A glass vapour duct, pushed in and pulled out by hand, runs through the steel hub of a rotary evaporator; this part keeps glass off steel, turns the duct with 0.45 N m and latches it against the 17 N that a flask pulls at 35° of dip, at up to 60 °C. Depths run from the hub's lower face: the hub's bore is 34 mm wide to 11.5 mm, 31.8 mm from 12.6 to 61.4 mm and 30.5 mm from 62 mm to its end at 76 mm, with two opposite 3 mm cross holes at 38 mm, while the duct has a 29.4 mm collar with flats 27 mm apart, a 45° shoulder from 8.8 to 10.5 mm, a 26 mm shank and a 24.8 mm groove from 78.6 to 79.8 mm, whose flanks slope out to the shank at 76.5 and 80.3 mm. A 40 mm bearing must pass over the part at assembly, and a clip nut, 32 to 38.8 mm in diameter, pushes on its lower end to jack the duct out; 4,000 are needed yearly.

Holding, driving and latching the glass all fit in one acetal moulding, which is softer than glass and springy enough for snap fingers. Its wall is 2.1 mm over most of its length. Bore and outside both narrow toward the fingers, so the core pulls out without an undercut.

- **In the hub:** it fits closest at the mouth and near the upper end. Pins through two 3 mm holes turn it, with 0.45 / (2 x 0.0148) = 15 N on each.
- **Drive:** flats 27.4 to 27.7 mm apart take the duct's 27 mm, and a 45° seat stops its collar.
- **Latch:** four fingers, 13.9 mm long, bend out 0.5 mm as the shank passes; at least 0.55 mm is free behind them. The barbs slope 14° for easy entry and 51° against leaving. I estimate 22 N of hold at 60 °C, to be tested.
- **Rim:** 2 mm thick, it passes the nut's push to the hub. At 39 mm across it goes through the bearing.

The part in build123d (millimetres):

```python
"""Duct sleeve, its mouth down. The hub's lower face, from which depths run, is at z = -88: depth = z + 88."""

from build123d import *

DUCT_FLATS, SLEEVE_FACE, SLEEVE_PIN_Z, FINGER_W, FINGER_ROOT = 27, -90, -50, 10.5, -22
SLEEVE_OUT = [(19.5, SLEEVE_FACE), (19.5, -88), (17.02, -88), (16.9, -77), (15.8, -75.9), (15.23, FINGER_ROOT), (14.7, FINGER_ROOT), (14.55, -8.1)]
SLEEVE_IN = [(14.92, SLEEVE_FACE), (14.8, -79.3), (13.7, -78.2), (13.12, FINGER_ROOT), (13, -11), (12.5, -9), (12.5, -8.5), (13, -8.1)]  # barbs of 14 degrees in, 51 out


def aimed(at, way, x=None):
    return Plane(at, x_dir=x, z_dir=way).location


def turned(section):
    with BuildPart() as part:
        with BuildSketch(Plane.XZ):
            Polygon(*section, align=None)
        revolve(axis=Axis.Z)
    return part.part


def hole(at, along, d, depth, **more):
    return dict(at=at, along=along, d=d, depth=depth, **more)


def drill(holes):
    """Takes drilled, countersunk and tapped holes out of the part that is being built."""
    tools = []
    for h in holes:
        r, depth = h.get("ream", h["d"]) / 2, h["depth"]
        mouth = [(r, 0)]
        if "tap" in h:
            mouth = [(h["tap"] / 2, 0), (h["tap"] / 2, h["tap_depth"]), (r, h["tap_depth"])]
        if "countersink" in h:
            mouth = [(h["countersink"] / 2, 0), (r, h["countersink"] / 2 - r)]
        tools.append(aimed(h["at"], h["along"]) * turned([(0, 0), *mouth, (r, depth), (0, depth + 0.6 * r)]))
    add(tools, mode=Mode.SUBTRACT)


def sleeve_pin_holes(r, depth):
    return [hole((side * r, 0, SLEEVE_PIN_Z), (-side, 0, 0), 3, depth) for side in (-1, 1)]


SLEEVE_HOLES = sleeve_pin_holes(15.6, 3)


def sleeve_moulding():
    with BuildPart() as sleeve:
        add(turned(SLEEVE_OUT + SLEEVE_IN[::-1]))
        with BuildSketch(Plane.XY.offset(SLEEVE_FACE)):  # two flats drive the duct
            Circle(15.5)
            Rectangle(32, DUCT_FLATS + 0.66, mode=Mode.SUBTRACT)
        extrude(amount=SLEEVE_IN[2][1] - SLEEVE_FACE, taper=-0.6)
        with BuildSketch(Plane.XY.offset(FINGER_ROOT)), GridLocations(FINGER_W + 12, FINGER_W + 12, 2, 2):  # leaves four fingers
            Rectangle(12, 12)
        extrude(amount=16, taper=-1, mode=Mode.SUBTRACT)
    return sleeve.part


with BuildPart() as sleeve:
    add(sleeve_moulding())
    drill(SLEEVE_HOLES)

result = sleeve.part
```
